In a 125 A switch-fuse, this conductor joins a moving contact to the two spring jaws that hold one end of a fuse. Dimensions are in mm, forward of and above the rotor axis.

- Moving blades: a pair swinging 45°, which in On lies along a line 45° up and forward. Tips reach radius 21.5; resting gap 3.4, sprung, each able to lift 0.7. The rotor body has radius 17.25.
- Jaws: 11.5 wide, one on each face, centred at height 34.25 and starting 19 forward. Their 3 mm rivets sit 23.7 and 30.3 forward.
- Fuse: its blade must land 40.5 forward.
- Housing: bay floor 24 forward, up to height 28.4; ribs 14.2 forward and at height 40. A 10.4 diameter insulating sleeve crosses at 13.5/37.
- Copper up to 4 thick can be pressed.
- Fault peak: 14 kA.
- Yearly need: 120,000.

One flat blank can be knife, conductor and fuse seat together, which saves a joint in the current path. I stamp it from 4 mm copper ETP, the press limit, and silver it.

The knife ends at radius 18 mm, so the blades overlap it by 3.5 mm and the rotor clears it by 0.75 mm. Its flanks are bevelled at 15° down to 2.8 mm, because blades resting 3.4 mm apart would butt against a full 4 mm edge. About 37 mm² remains behind the bevels: 125 / 37 = 3.4 A/mm².

A 9.7 mm wide stem rises between the rear rib and the bay's floor, then turns forward between the jaws. The arm's front edge stands 40.5 mm forward, so the fuse's blade lands on it.

The tie rod's sleeve crosses the rear corner, so I cut a round bite there. The strap then sits against the sleeve, which helps to locate it. The bite leaves 8.1 mm at the elbow, where the jaws already lie alongside.

The part in FreeCAD (millimetres):

```python
"""Clip strap.

X counts forward from the mounting plane, so the rotor axis stands at X = 32.5; Y counts up from that axis.
"""

from math import radians, sqrt, tan

import FreeCAD as App
import Part
from FreeCAD import Vector

PLAY = 0.2
SHAFT_DEPTH = 32.5
TIE = (46, 37)
TIE_TUBE = 10.4
RIVET_D = 3
FLOOR_BACK, FLOOR = 56.5, 58
THROW = 45
KNIFE, KNIFE_WIDTH, KNIFE_TIP, KNIFE_R = 4, 10, 6, 18  # 40 mm2; it tapers only under the blades
KNIFE_SIDE = 14.3
BEVEL, BEVEL_ANGLE, BEVEL_RUN_OUT = 0.6, 15, 4
BLADE_R = 21.5
CLIP_GAP = 57
BLADE_SEAT = FLOOR + 15
JAW_WIDTH = 11.5
JAW_RIVETS = (56.2, 62.8)
CLIP_HEIGHT = (CLIP_GAP + JAW_WIDTH) / 2
CLIP_TOP = CLIP_GAP / 2 + JAW_WIDTH

Z = Vector(0, 0, 1)


def knife(angle):
    """The four corners of the tapered end of a fixed knife that points at the shaft."""
    corners = [
        Vector(BLADE_R, KNIFE_WIDTH / 2, 0),
        Vector(KNIFE_R, KNIFE_TIP / 2, 0),
        Vector(KNIFE_R, -KNIFE_TIP / 2, 0),
        Vector(BLADE_R, -KNIFE_WIDTH / 2, 0),
    ]
    turn = App.Rotation(Z, angle)
    return [Vector(SHAFT_DEPTH, 0, 0) + turn.multVec(corner) for corner in corners]


def knife_outline(angle, first, last):
    """The knife, with its two edges drawn on to the depths first and last."""
    tip = knife(angle)
    before, after = [Vector(depth, p.y + abs(depth - p.x), 0) for depth, p in ((first, tip[0]), (last, tip[3]))]
    return [before, *tip, after]


def knife_flanks(angle):
    """The two edges that the blades ride over, with their run-out; the metal lies to their left."""
    tip = knife(angle)
    flanks = []
    for a, b in (tip[:2], tip[2:]):
        run_out = (b - a).normalize() * BEVEL_RUN_OUT
        flanks.append((a - run_out, b + run_out))
    return flanks


def bevel_knife(shape, angle):
    edge, slope = KNIFE / 2 - BEVEL, tan(radians(BEVEL_ANGLE))
    wedge = [(-1, edge - slope), (KNIFE, edge + KNIFE * slope), (-1, KNIFE)]
    for start, end in knife_flanks(angle):
        inward = Z.cross(end - start).normalize()
        for side in (1, -1):
            points = [start + inward * x + Z * (side * y) for x, y in wedge]
            profile = Part.Face(Part.makePolygon(points + points[:1]))
            shape = shape.cut(profile.extrude(end - start))
    return shape


bevelled = True

back, front, low = SHAFT_DEPTH + KNIFE_SIDE, FLOOR_BACK, CLIP_GAP / 2 + 1

# it sits round the tie rod's sleeve
tie_r = TIE_TUBE / 2
tie_back = Vector(back, TIE[1] - sqrt(tie_r**2 - (back - TIE[0])**2), 0)
tie_top = Vector(TIE[0] + sqrt(tie_r**2 - (CLIP_TOP - TIE[1])**2), CLIP_TOP, 0)
tie_arc = Part.Arc(tie_top, Vector(TIE[0] + tie_r, TIE[1], 0), tie_back).toShape()

sides = Part.makePolygon([
    tie_back,
    *knife_outline(THROW, back, front),
    Vector(front, low, 0),
    Vector(BLADE_SEAT, low, 0),
    Vector(BLADE_SEAT, CLIP_TOP, 0),
    tie_top,
])
blank = Part.Face(Part.Wire(sides.Edges + [tie_arc]))
blank.translate(Vector(0, 0, -KNIFE / 2))
strap = blank.extrude(Vector(0, 0, KNIFE))
strap = strap.makeFillet(1, [e for e in strap.Edges if e.BoundBox.ZLength > KNIFE / 2])

for depth in JAW_RIVETS:
    strap = strap.cut(Part.makeCylinder((RIVET_D + PLAY) / 2, 2 * KNIFE, Vector(depth, CLIP_HEIGHT, -KNIFE)))

if bevelled:
    strap = bevel_knife(strap, THROW)

result = strap
Part.show(result)
```
